The deck of a rack-lifting robot is a thin steel skin, held up from a central tube. This part carries the load from the long edge in to the tube, at 30 degrees to the robot's cross axis. 800 a year.
- Tube: 280 mm outside diameter, 10 mm wall, reaching 99 mm below the skin and stitch-welded to it all round.
- At the outer end: the inner face of a 3 mm steel wall that runs lengthwise, 384 mm from the deck's middle and 58 mm high below the skin.
- Load: with 1,000 kg resting on both long edges, 1.64 kN comes down at the outer end.
- A fixed tray lies 63 mm below the skin's underside when the deck is at its lowest; don't touch it.
- Keep the weight down, as the lift raises it every time.

This is a cantilever, so depth belongs at the tube. The rib is 58 mm deep there, 5 mm short of the tray, and tapers to 38 mm at the outer end, where the moment fades.

The upper inner corner is cut off by 10 mm to pass the weld between tube and skin. That leaves 48 mm at the root: 1,640 N × 301 mm / (8 × 48² / 6) = 161 MPa. In S355 that is under half of yield, before the skin helps. So 8 mm plate is enough.

The rib is 301 mm long with a square end. As the wall meets it at an angle, one corner of that end just reaches the wall, and the wedge left at the other, about 4 mm wide, is filled by the weld. A slanted end would fit closer, but the ribs that slant the other way would then need a mirrored piece; with the square end, one piece serves for both. It is laser-cut and coated with the finished deck.

The model, in build123d:

```python
"""Slant rib. x runs outward from the tube's outer face, 140 from the deck's middle; y runs up, from the skin's underside."""

import math
from build123d import *

DECK_EDGE = 15
DECK_T = 3
RIB_T = 8
RIB_H = 58
RIB_TIP = 38
SLANT_RIB = (301, (30, 150, 210, 330))
NOSE_H = DECK_EDGE - DECK_T


def shape(corners, mode=Mode.ADD):
    """A polygon in the open sketch; a corner (x, y, r) is rounded."""
    points, runs = [Vector(*c[:2]) for c in corners], []
    for k, (corner, p) in enumerate(zip(corners, points)):
        a, b = (points[k - 1] - p).normalized(), (points[(k + 1) % len(points)] - p).normalized()
        r, half = corner[2] if len(corner) > 2 else 0, math.radians(a.get_angle(b)) / 2
        runs.append([p + a * (r / math.tan(half)), p + (a + b).normalized() * (r / math.sin(half) - r), p + b * (r / math.tan(half))] if r else [p])
    edges = []
    for run, following in zip(runs, runs[1:] + runs[:1]):
        if len(run) > 1:
            edges.append(Edge.make_three_point_arc(*run))
        if (run[-1] - following[0]).length > 1e-6:
            edges.append(Edge.make_line(run[-1], following[0]))
    add(Face(Wire(edges)), mode=mode)


length = SLANT_RIB[0]
nose = 0

tip = [(length, -NOSE_H), (length + nose, -NOSE_H), (length + nose, 0)] if nose else [(length, 0)]
with BuildPart() as rib:
    with BuildSketch():
        shape([(0, -RIB_H), (35, -RIB_H, 100), (length, -RIB_TIP), *tip, (10, 0), (0, -10)])
    extrude(amount=RIB_T / 2, both=True)

result = rib.part
```
